Behind the bulkhead of a spraying robot, this part carries the air supply and ties the frame to the deck's rear. Datum: deck top, middle of the robot, x rearward, mm.

- Deck: M10 screws at (308, ±208); uplift to 130 N each, before any weight is counted.
- Frame side plates: inner faces y = ±210, M4 screws at x = 90 and 240, z = 29.
- Compressor, 10.5 kg: four legs with M6 studs at (129, ±97) and (281, ±97). The deck has a 16 mm hole under each, with room for its nut.
- Fan, 120 square with a 116 duct and 105 screw pitch, at (205, 0). It draws air from below.
- Contactor: M4 at (335, 94) and (335, 166).
- A cable socket, 40 in diameter, rises at (75, 0) to z = 16. Its plug, 46 in diameter, screws on from z = 6 upward.
- The rear cover rests on it behind x = 372, within 65 of the middle.

Room: x from 26 to 387, |y| to 240. The whole robot has a mass limit. 100 a year.

Most of what this part does is hold things on one level, so it is a flat plate with two flanges turned up against the side plates. Laser cutting puts every hole in place in one go.

I choose 4 mm 5052 aluminium, which folds well and saves about 3 kg against steel. The compressor loads the middle. Across 412 mm between the flanges, with the holes for fan and socket taken out of the section, it gives 103 x 412 / 4 / 507 = 21 MPa, well below yield. The uplift bends the plate harder. Each deck screw stands 32 mm behind the flange's end, and if only 30 mm of the plate's width takes that, it gives 130 x 32 / 80 = 52 MPa, a third of the 160 MPa at which 5052-H32 yields.

The body is 396 mm wide. At the deck screws it widens to 452 mm in two ears, 40 mm long. The flanges, 214 mm long, end 12 mm before the ears, so the bends have relief. They stand 41 mm high and hold clinch nuts for the side plates' screws.

Fan and contactor sit on pressed-in studs, so their nuts go on from above. The socket passes a 48 mm hole, and its plug stays 2 mm above the plate. The plate is anodised against mist.

The model, in CadQuery:

```python
"""Module plate. Here z = 0 is the floor, so the deck top lies at z = 352. The cheeks are the frame's side plates."""

import math
import cadquery as cq

SIDES = (-1, 1)
CORNERS = [(sx, sy) for sx in SIDES for sy in SIDES]
CLEAR = {3: 3.4, 4: 4.5, 5: 5.5, 6: 6.6, 10: 11}  # ISO 273 clearance holes
CLINCH, STUD = (5.4, 7.9, 2), 4  # an M4 self-clinching nut: hole, body, height; the hole of a flush-head M4 stud
DECK_Z = 352  # top of the base
POST = (308, 208)
RISER = (75, 0)
RISER_D = 40
UNIT_SIZE = {"Motor controller": (140, 110, 34, 10), "Computer": (130, 96, 54, 10), "Router": (100, 80, 30, 6), "Safety controller": (120, 90, 70, 14),
             "Fuse block": (110, 56, 30, 7), "Contactor": (56, 44, 58, 3), "Converter": (130, 60, 40, 2)}
EAR = 8
FRAME_Y = 210  # inner faces of the cheeks
TRAY_SCREW_Z = 381
MOUNT_PLATE, MOUNT_T, MOUNT_FLANGE, MOUNT_SCREWS = (30, 384), 4, (62, 276), (90, 240)
DECK_FAN = (120, 105, 116, 42)
COMPRESSOR_X = 205
COMPRESSOR_FEET = (76, 97)
RELAY_AT = (335, 130, 90)


def corners(x, y):
    return [(sx * x, sy * y) for sx, sy in CORNERS]


def ears(name, x, y, turn):
    """The two screws of an electrical unit."""
    reach = UNIT_SIZE[name][0] / 2 + EAR
    return [(x + s * reach * math.cos(math.radians(turn)), y + s * reach * math.sin(math.radians(turn))) for s in SIDES]


BUFFERS = [(COMPRESSOR_X + x, y) for x, y in corners(*COMPRESSOR_FEET)]
DECK_FAN_STUDS = [(COMPRESSOR_X + x, y) for x, y in corners(DECK_FAN[1] / 2, DECK_FAN[1] / 2)]


def drill(plane, points, d, depth):
    """Holes from a plane, against its z."""
    return plane.pushPoints(points).circle(d / 2).extrude(-depth)


def rounded_sheet(x, length, width):
    """A flat sheet on the deck, centred on x, with rounded corners."""
    return (
        cq.Workplane("XY", origin=(x, 0, DECK_Z))
        .box(length, width, MOUNT_T, centered=(True, True, False))
        .edges("|Z")
        .fillet(8)
    )


def side_flanges(z0, z1, x0, x1, t):
    """A channel along x whose flanges lie against the cheeks; z0 is the underside of its web, z1 their edge.
    Every bend has one thickness as its inner radius."""
    return (
        cq.Workplane("XY", origin=((x0 + x1) / 2, 0, z0))
        .box(x1 - x0, 2 * FRAME_Y, z1 - z0, centered=(True, True, False))
        .edges("|X and <Z")
        .fillet(2 * t)
        .faces(">Z or <X or >X")
        .shell(-t)
    )


plate = (
    rounded_sheet(sum(MOUNT_PLATE) / 2, MOUNT_PLATE[1] - MOUNT_PLATE[0], 2 * (FRAME_Y - 3 * MOUNT_T))
    .union(rounded_sheet(POST[0], 40, 2 * POST[1] + 36))  # ears on the rear deck points
    .union(side_flanges(DECK_Z, TRAY_SCREW_Z + 12, *MOUNT_FLANGE, MOUNT_T))
)

for y in (-FRAME_Y, FRAME_Y - MOUNT_T):
    flange = cq.Workplane("XZ", origin=(0, y, 0))
    plate = plate.cut(drill(flange, [(x, TRAY_SCREW_Z) for x in MOUNT_SCREWS], CLINCH[0], MOUNT_T))

top = cq.Workplane("XY", origin=(0, 0, DECK_Z + MOUNT_T))
plate = (
    plate.cut(drill(top, [(POST[0], s * POST[1]) for s in SIDES], CLEAR[10], MOUNT_T))
    .cut(drill(top, BUFFERS, CLEAR[6], MOUNT_T))
    .cut(drill(top, [RISER], RISER_D + 8, MOUNT_T))
    .cut(drill(top, [(COMPRESSOR_X, 0)], DECK_FAN[2], MOUNT_T))
    .cut(drill(top, ears("Contactor", *RELAY_AT) + DECK_FAN_STUDS, STUD, MOUNT_T))
)

result = plate
```
